Wanted: the link that joins a door closer's forearm to its pivot on the door frame, 100,000 a year.

Datum is the pivot axis, which is vertical. Round it sits an acetal bush, Ø12.08 at most and 11 mm high, with a Ø15.5 × 2 flange at one end. The bush must be gripped so that it does not turn in the link. The forearm ends in a steel flat, 2.86 mm thick and 14 mm wide, standing upright, with a 4.1 mm hole 17.5 mm from the pivot axis; the flat reaches 6.5 mm past that hole toward the pivot. A Ø4 semi-tubular rivet goes through it crosswise, and the flat must be able to tilt slightly about the rivet.

The pivot lies in a bracket with 13.5 mm of clear height for link and flange together, and 13.5 mm from the axis to its back. The forearm pushes with up to 1,100 N and swings about 80 degrees.

A strip wrapped round the bush makes ring and legs in one piece, with no weld. I use sheet of the cold-forming grade S355MC, 2 mm thick and 11 mm wide, cut and formed in a press tool and then painted.

The ring is 12 mm inside and 16 mm outside, so it turns freely in the bracket. With the bush's flange the height is 13 mm, which leaves 0.5 mm.

The strip's ends leave the ring, bend back with 2 mm radii and run parallel, 2.86 mm apart, on both sides of the forearm's flat. One rivet does two jobs: it holds the flat, and it draws the legs together so that the ring grips the bush.

Each leg carries 550 N. Beside the 4.1 mm rivet hole it has (11 − 4.1) × 2 = 13.8 mm² of steel, so the stress is 40 MPa there. The strip is worked much harder in bending, between leg and ring. A leg's middle lies 2.4 mm from the centre line and the ring's 7 mm, so the 550 N have a lever of up to 4.6 mm: 550 × 4.6 = 2,530 N·mm. On 11 × 2² / 6 = 7.33 mm³ that is 345 MPa, and with 550 / 22 = 25 MPa of direct stress it comes to 370 MPa, just over the 355 MPa at which the steel yields. By this rough sum the strip's skin may yield a little at the full push. The strip folds only at 11 × 2² / 4 × 355 = 3,900 N·mm, so it holds, but the bends and not the holes set its limit. The legs end 5.5 mm beyond the rivet, with clipped and rounded corners.

The part in FreeCAD (millimetres):

```python
"""Shoe eye."""

import FreeCAD as App
import Part
from FreeCAD import Vector
from math import acos, atan2, cos, hypot, sin

EYE_BORE, EYE_T, EYE_H, EYE_BEND_R, EYE_STRAIGHT, EYE_CLIP, EYE_CORNER, RIVET_X = 12, 2, 11, 2, 2.1, 2.8, 1, 17.5
RIVET_HOLE = 4.1
ROD_D = 7.14
ROD_TONGUE = 0.4 * ROD_D


def eye_turn(gap):
    """The angle through which each leg of an eye turns away from its ring."""
    reach, rise = EYE_BORE / 2 + EYE_T + EYE_BEND_R, gap / 2 + EYE_T + EYE_BEND_R
    return acos(rise / hypot(reach, EYE_STRAIGHT)) - atan2(EYE_STRAIGHT, reach)


def outline(ring, bend_r):
    """A solid bounded by one surface of the strap, from its ring to beyond its tips."""
    x, y = ring * sin(turn), ring * cos(turn)
    bend_x = (ring + bend_r) * sin(turn) + EYE_STRAIGHT * cos(turn)
    bend_y = (ring + bend_r) * cos(turn) - EYE_STRAIGHT * sin(turn)
    start = (bend_x - bend_r * sin(turn), bend_y - bend_r * cos(turn))
    middle = (bend_x - bend_r * sin(turn / 2), bend_y - bend_r * cos(turn / 2))
    leg_y = bend_y - bend_r

    def point(px, py):
        return Vector(px, py, -EYE_H / 2)

    end_x = RIVET_X + EYE_H
    edges = [
        Part.LineSegment(point(end_x, leg_y), point(bend_x, leg_y)),
        Part.Arc(point(bend_x, leg_y), point(*middle), point(*start)),
        Part.LineSegment(point(*start), point(x, y)),
        Part.Arc(point(x, y), point(-ring, 0), point(x, -y)),
        Part.LineSegment(point(x, -y), point(start[0], -start[1])),
        Part.Arc(point(start[0], -start[1]), point(middle[0], -middle[1]), point(bend_x, -leg_y)),
        Part.LineSegment(point(bend_x, -leg_y), point(end_x, -leg_y)),
        Part.LineSegment(point(end_x, -leg_y), point(end_x, leg_y)),
    ]
    wire = Part.Wire([edge.toShape() for edge in edges])
    return Part.Face(wire).extrude(Vector(0, 0, EYE_H))


def edges_along_y(shape):
    """The edges of a shape that run parallel to Y."""
    return [e for e in shape.Edges if abs(e.tangentAt(e.FirstParameter).y) > 0.999]


gap = ROD_TONGUE

turn = eye_turn(gap)
eye = outline(EYE_BORE / 2 + EYE_T, EYE_BEND_R).cut(outline(EYE_BORE / 2, EYE_BEND_R + EYE_T))

side = Part.makeBox(
    3 * RIVET_X, 2 * EYE_BORE, EYE_H,
    Vector(RIVET_X + EYE_H / 2 - 3 * RIVET_X, -EYE_BORE, -EYE_H / 2),
)
side = side.makeChamfer(EYE_CLIP, [e for e in edges_along_y(side) if e.CenterOfMass.x > RIVET_X])
side = side.makeFillet(EYE_CORNER, edges_along_y(side))

rivet_hole = Part.makeCylinder(
    RIVET_HOLE / 2, 2 * EYE_BORE, Vector(RIVET_X, -EYE_BORE, 0), Vector(0, 1, 0)
)

result = eye.common(side).cut(rivet_hole)
Part.show(result)
```
